Job: carry the outer bearing of a wheel axle, outboard of a robot's side plate, and keep grease in and water out. Measure from the plate's outer face, outward positive.

Inboard, the plate is 5 mm thick with a 62 mm hole. Behind it lies a gearbox cover, 13 mm thick, with a 60 mm bore that has a lead-in cone. The cover has six M6 threads on a 78 mm circle, and the plate has clearance holes to match.

The bearing is a 6205 (25 × 52 × 15), from 62 to 77 mm. A 25 × 40 × 7 shaft seal sits outboard of it. The turning wheel hub begins at 87 mm. The axle is up to 31 mm thick inside the tube.

The bearing pushes sideways with up to 2,300 N. Expect mud and rain. We build eight a year.

A bearing seat, a seal seat and a spigot that must share one axis make this a turned piece. I cut it from thick 6061 tube and anodise it black.

The spigot is 59.95 mm and reaches 10 mm into the cover's bore. Its groove is 56.8 mm across, so a 2 mm O-ring is squeezed to 1.6 mm. Relaxed, the ring stands 60.8 mm across and passes the plate's 62 mm hole untouched.

The flange is 96 mm across and 8.5 mm thick, with six 6.6 mm holes. Beyond it the body is 62 mm outside and 52.6 mm inside. The bearing slides freely down that bore from the inboard end and is tight only in its 51.99 mm seat, against a shoulder. The seal goes in from outboard. The tube ends at 85 mm, 2 mm short of the hub.

Bending at the flange is 2,300 N × 61 mm = 140 Nm, or 12 MPa. The wall is there for stiffness and machining, not strength.

CAD program (build123d, mm):

```python
"""Axle tube. z runs outward from the gearbox's back; the side plate's outer face is at z = 69."""

import math
from build123d import *

TRACK = 600
CASE_H = 51
COVER_T = 13
GEARBOX_H = CASE_H + COVER_T
TUBE_PILOT, TUBE_PCD, TUBE_FLANGE = 60, 78, 8.5
SLIP = 0.05
N7 = 0.01
CHASSIS_Y = 175
SIDE_T = 5
TUB_Y = CHASSIS_Y - SIDE_T - GEARBOX_H
WHEEL_Z = TRACK / 2 - TUB_Y  # the wheel's middle plane, from the gearbox's back
CLEAR = {2.5: 2.9, 3: 3.4, 4: 4.5, 5: 5.5, 6: 6.6, 8: 9}
BEARINGS = {"6001": (12, 28, 8), "6002": (15, 32, 9), "6005": (25, 47, 12), "6205": (25, 52, 15), "6801": (12, 21, 5), "6804": (20, 32, 7)}
SEATS = {name: round(outside - N7, 2) for name, (_, outside, _) in BEARINGS.items()}
CORD, SQUEEZE = 2, 0.8  # an O-ring's cord; the share of its thickness that a seal keeps
DOWN = (Align.CENTER, Align.CENTER, Align.MAX)
CUT = Mode.SUBTRACT


def polar(r, angle):
    return r * math.cos(math.radians(angle)), r * math.sin(math.radians(angle))


def ring(pcd, count, start=0):
    return [polar(pcd / 2, start + k * 360 / count) for k in range(count)]


def chamfered(points):
    """The corners of a polygon; a third number breaks that corner by so much."""
    out = []
    for before, corner, after in zip(points[-1:] + points[:-1], points, points[1:] + points[:1]):
        for other in (before, after) if len(corner) == 3 else ():
            share = corner[2] / math.dist(corner[:2], other[:2])
            out.append(tuple(a + (b - a) * share for a, b in zip(corner[:2], other)))
        out += [corner] * (len(corner) == 2)
    return out


def half_section(points):
    """The sketch of a round piece from its (diameter, z, chamfer) corners."""
    return Face(Wire.make_polygon([(r, 0, z) for r, z in radii(points)]))


def radii(points):
    return chamfered([(p[0] / 2, *p[1:]) for p in points])


def top(z):
    return Plane.XY.offset(z)


def holes(face, points, d, depth):
    with Locations(*[Location(face) * Pos(*p) for p in points]):
        Cylinder(d / 2, depth, align=DOWN, mode=CUT)


def tube_section(outside, inside, low, high, edge=0.3):
    return [(inside, low, edge), (outside, low, edge), (outside, high, edge), (inside, high, edge)]


HUB_LOW = -38
OUTER_BEARING_Z = WHEEL_Z + HUB_LOW - 25
TUBE_BOLTS = ring(TUBE_PCD, 6)
TUBE_SEAT, TUBE_END = GEARBOX_H + SIDE_T, OUTER_BEARING_Z + 23
TUBE_GROOVE = (TUBE_PILOT - 2 * CORD * SQUEEZE, CASE_H + 9, 2.5)  # the O-ring's: diameter, outer edge, width
AXLE_TUBE = [(52.6, CASE_H + 3, 0.8), (TUBE_PILOT - SLIP, CASE_H + 3, 0.8), (TUBE_PILOT - SLIP, TUBE_SEAT), (96, TUBE_SEAT, 0.5), (96, TUBE_SEAT + TUBE_FLANGE, 0.5), (62, TUBE_SEAT + TUBE_FLANGE), (62, TUBE_END, 1), (40, TUBE_END, 0.5),
             (40, OUTER_BEARING_Z + 15), (SEATS["6205"], OUTER_BEARING_Z + 15), (SEATS["6205"], OUTER_BEARING_Z - 1), (52.6, OUTER_BEARING_Z - 2)]

with BuildPart() as tube:
    revolve(half_section(AXLE_TUBE), Axis.Z)
    revolve(half_section(tube_section(TUBE_PILOT + 2, TUBE_GROOVE[0], TUBE_GROOVE[1] - TUBE_GROOVE[2], TUBE_GROOVE[1], 0.01)), Axis.Z, mode=CUT)
    holes(top(TUBE_SEAT + TUBE_FLANGE), TUBE_BOLTS, CLEAR[6], TUBE_FLANGE)

result = tube.part
```
